Please design the cap that shields a servo motor's encoder from coolant and carries its signal connector. All distances run rearward from the face on which it sits.

That face belongs to a bracket with a spigot 109.96 mm across and 5 long, an O-ring halfway along it, and four M3 threads, 8 deep, on a 119 mm circle, the first 32.5° above horizontal on the right, seen from behind. The encoder and its wires fill a cylinder 95 mm across, back to 25.

The connector points straight up. Its 38 mm square plate sits on a gasket 76 mm above the axis, centred at 19.5, with four M3 screws on a 29.4 mm square that enter 6.7 mm. Behind the plate a round body 28.6 mm across goes down 7 mm and its solder cups 5 mm more, and nine wires continue to the encoder.

The motor's four M8 mounting bolts, with 16 mm washers, pass outside the cover on a 145 mm circle, at 45° to horizontal. The motor may reach back to 56. The cover comes off for repair. 6,000 a year.

A closed cap with a connector tower suits die casting in A380. The main die draws along the axis, and one slide forms the tower's well.

The cover is 38 mm long with a 4 mm end wall, which leaves 9 mm behind the encoder for loose wire. Its mouth is bored 110 over the spigot, with a chamfer to lead the O-ring in.

The tower's top is milled flat at 76 mm. Its well is 31 x 30 mm with cut corners: the connector's body passes, and metal remains at the corners for M3 threads 8 mm deep.

Four lugs carry the cover screws. They are cored from the rear to a seat at 5, so M3 x 12 screws reach 7 mm into the bracket. Seventeen fins lie along the draw and taper from 3.2 to 2 mm, so they release with the main die.

The model, in build123d:

```python
"""Encoder cover. z runs rearward from the face on which it sits, and y up from the axis.

Names in _AT count from the motor's mounting face, 114 mm further forward."""

from math import radians, tan
from build123d import *

STOCK = 0.5  # left on die castings where they are machined
LEAD = 0.5  # lead-in chamfer
CORE_DRAFT = 3
CAST_R = 1
SPIGOT_LENGTH = 5
FLANGE_T = 12
MOUNT_PCD = 145
BOLT_SEAT_D = 16
FRAME_LENGTH = 90
FRAME_FLOOR_D = MOUNT_PCD - BOLT_SEAT_D - 0.5  # clears the washers, ISO 7089, of the motor's M8 mounting bolts
FRAME_END_AT = FLANGE_T + FRAME_LENGTH
REAR_WALL_T = 12
COVER_AT, COVER_LENGTH, COVER_D, COVER_DRAFT = FRAME_END_AT + REAR_WALL_T, 38, 115, 1
COVER_RIM_D, COVER_RIM_T = FRAME_FLOOR_D, 3
COVER_SEAT, COVER_END_T = 110, 4
LUG_ANGLE, LUG_TIP_R, LUG_TIP_W, LUG_FLANK, LUG_BLEND = 32.5, 65.5, 11, 30, 4
FIN_PITCH, FINS_IN_GROUP, FIN_FRONT_R, FIN_REAR_R, FIN_FRONT_T, FIN_REAR_T = 12.5, 5, 64, 61.5, 3.2, 2
COVER_PCD = 119
COVER_HOLE = 3.4
WELL_D = 6.2
WELL_FLOOR = 5
TOWER, TOWER_AT, TOWER_UP, TOWER_R = 38, 133.5, 76, 2
TOWER_WELL_W, TOWER_WELL_L, TOWER_CORNER = 31, 30, 6
PLATE_THREAD = 3
SIGNAL = dict(plate=38, plate_t=2.5, holes=29.4, hole=3.2, barrel=31.75, bore=26.5, height=21, rear=28.6, rear_h=7, gasket_t=1, gasket_bore=29)
TOWER_TAPPED, TOWER_DRILLED = 8, 10


def section(profile, radius=0):
    """A half section to revolve about z; with a radius, its inside corners are rounded."""
    with BuildSketch(Plane.XZ) as half:
        with BuildLine():
            Polyline(*profile, close=True)
        make_face()
        if radius:
            points = [Vector(point) for point in profile]
            triples = [(points[k - 2], points[k - 1], points[k]) for k in range(len(points))]
            winding = sum(a.cross(b).Z for a, b, _ in triples)
            inside = [b for a, b, c in triples if (b - a).cross(c - b).Z * winding < 0]
            fillet([v for v in half.vertices() if Vector(v) in inside], radius)
    return half.sketch


def slope(length, angle):
    return length * tan(radians(angle))


PITCH = {3: 0.5, 4: 0.7, 5: 0.8, 6: 1}  # ISO coarse threads


def tapped_hole(thread, tapped, drilled):
    """The room of a blind tapped hole that runs down from z = 0."""
    core = (thread - PITCH[thread]) / 2
    with BuildPart() as hole:
        revolve(section([(0, 0), (thread / 2, 0), (thread / 2, -tapped), (core, -tapped), (core, -drilled), (0, -drilled - slope(core, 20))]), Axis.Z)
    return hole.part


def corners(square):
    return [(x * square / 2, y * square / 2) for x, y in ((-1, -1), (1, -1), (1, 1), (-1, 1))]


COVER_MOUTH = [(COVER_SEAT / 2 + out, z) for out, z in ((LEAD, 0), (0, 2 * LEAD), (0, SPIGOT_LENGTH + LEAD), (-1, SPIGOT_LENGTH + LEAD + 1))]
TOWER_TOP = Plane((0, TOWER_UP, TOWER_AT - COVER_AT), x_dir=(-1, 0, 0), z_dir=(0, 1, 0))


def cover_room():
    """The hollow of the cover as cast."""
    with BuildPart() as room:
        with BuildSketch(Plane.XY.offset(-STOCK)):
            Circle(COVER_SEAT / 2 - STOCK)
        extrude(amount=COVER_LENGTH - COVER_END_T + STOCK, taper=2 * COVER_DRAFT)
        fillet(room.edges().sort_by(Axis.Z)[-1], 2 * CAST_R)
    return room.part


def tower_well():
    """The eight-sided way from the receptacle into the cover."""
    with BuildPart() as well:
        with BuildSketch(TOWER_TOP.offset(2)) as mouth:
            Rectangle(TOWER_WELL_W, TOWER_WELL_L)
            chamfer(mouth.vertices(), TOWER_CORNER)
            fillet(mouth.vertices(), 3)
        extrude(amount=-30, taper=2)
    return well.part


def encoder_cover_casting():
    rim, rise = Plane.XY.offset(COVER_RIM_T), COVER_LENGTH - COVER_RIM_T
    root, front = COVER_D / 2 - 2, COVER_RIM_T - TOWER_R
    with BuildPart() as fin:
        for along, tip, thick in ((0, FIN_FRONT_R, FIN_FRONT_T), (rise, FIN_REAR_R, FIN_REAR_T)):
            foot = COVER_D / 2 - slope(along, COVER_DRAFT) - 0.2
            with BuildSketch(rim.offset(along)) as blade, Locations((root, 0)):
                Rectangle(tip - root, thick, align=(Align.MIN, Align.CENTER))
                Rectangle(foot - root, thick + 4 * CAST_R, align=(Align.MIN, Align.CENTER))
                fillet(blade.vertices().group_by(Axis.X)[1].sort_by(Axis.Y)[1:3], 1.5 * CAST_R)
                fillet(blade.vertices().group_by(Axis.X)[-1], 0.6 * CAST_R)
        loft(ruled=True)
    with BuildPart() as tower:
        with BuildSketch(Plane.XZ.offset(-root + 5)) as plan:
            with Locations((0, front)):
                Trapezoid(TOWER, COVER_LENGTH - front, 90 - COVER_DRAFT, align=(Align.CENTER, Align.MIN))
            fillet(plan.vertices(), TOWER_R)
        extrude(amount=-TOWER)
        split(bisect_by=Plane((0, TOWER_UP + STOCK / 2, COVER_LENGTH), z_dir=(0, 1, slope(1, COVER_DRAFT))), keep=Keep.BOTTOM)
    with BuildSketch(rim) as lugs:
        with PolarLocations(LUG_TIP_R - 6, 4, LUG_ANGLE):
            Trapezoid(LUG_TIP_W + 2 * slope(12, LUG_FLANK), 12, 90 - LUG_FLANK, rotation=-90)
        fillet(lugs.vertices(), 1.5 * CAST_R)
        Circle(COVER_D / 2 - 0.1)
        fillet([v for v in lugs.vertices() if abs(Vector(v.X, v.Y).length - COVER_D / 2 + 0.1) < 0.01 and abs(v.Y) > 1], LUG_BLEND)
    with BuildPart() as casting:
        revolve(section([(0, -STOCK), (COVER_RIM_D / 2 - 0.2, -STOCK), (COVER_RIM_D / 2, COVER_RIM_T), (COVER_D / 2, COVER_RIM_T),
                         (COVER_D / 2 - slope(rise, COVER_DRAFT), COVER_LENGTH), (0, COVER_LENGTH)]), Axis.Z)
        extrude(lugs.sketch, rise, taper=COVER_DRAFT)
        extrude(lugs.sketch, -COVER_RIM_T - STOCK, taper=CORE_DRAFT)
        angles = [LUG_ANGLE + 45 + 90 * group + FIN_PITCH * (k - FINS_IN_GROUP // 2) for group in range(4) for k in range(FINS_IN_GROUP)]
        with Locations(*[Rot(Z=angle) for angle in angles if abs(angle - 90) > FIN_PITCH]):
            add(fin.part)
        add(tower.part)
        add(cover_room(), mode=Mode.SUBTRACT)
        add(tower_well(), mode=Mode.SUBTRACT)
        # The lugs are cored down to the screws' seats
        with PolarLocations(COVER_PCD / 2, 4, LUG_ANGLE), Locations(Pos(Z=WELL_FLOOR)):
            Cone(WELL_D / 2, WELL_D / 2 + 1, COVER_LENGTH - WELL_FLOOR, align=(Align.CENTER, Align.CENTER, Align.MIN), mode=Mode.SUBTRACT)
    return casting.part


with BuildPart() as cover:
    add(encoder_cover_casting())
    revolve(section([(0, -1), (TOWER_UP, -1), (TOWER_UP, 0), *COVER_MOUTH, (0, COVER_MOUTH[-1][1])]), Axis.Z, mode=Mode.SUBTRACT)
    with BuildSketch(TOWER_TOP):
        Rectangle(TOWER + 2, TOWER + 2)
    extrude(amount=2, mode=Mode.SUBTRACT)
    with Locations(TOWER_TOP), Locations(*corners(SIGNAL["holes"])):
        add(tapped_hole(PLATE_THREAD, TOWER_TAPPED, TOWER_DRILLED), mode=Mode.SUBTRACT)
    with PolarLocations(COVER_PCD / 2, 4, LUG_ANGLE):
        Hole(COVER_HOLE / 2)

result = cover.part
```
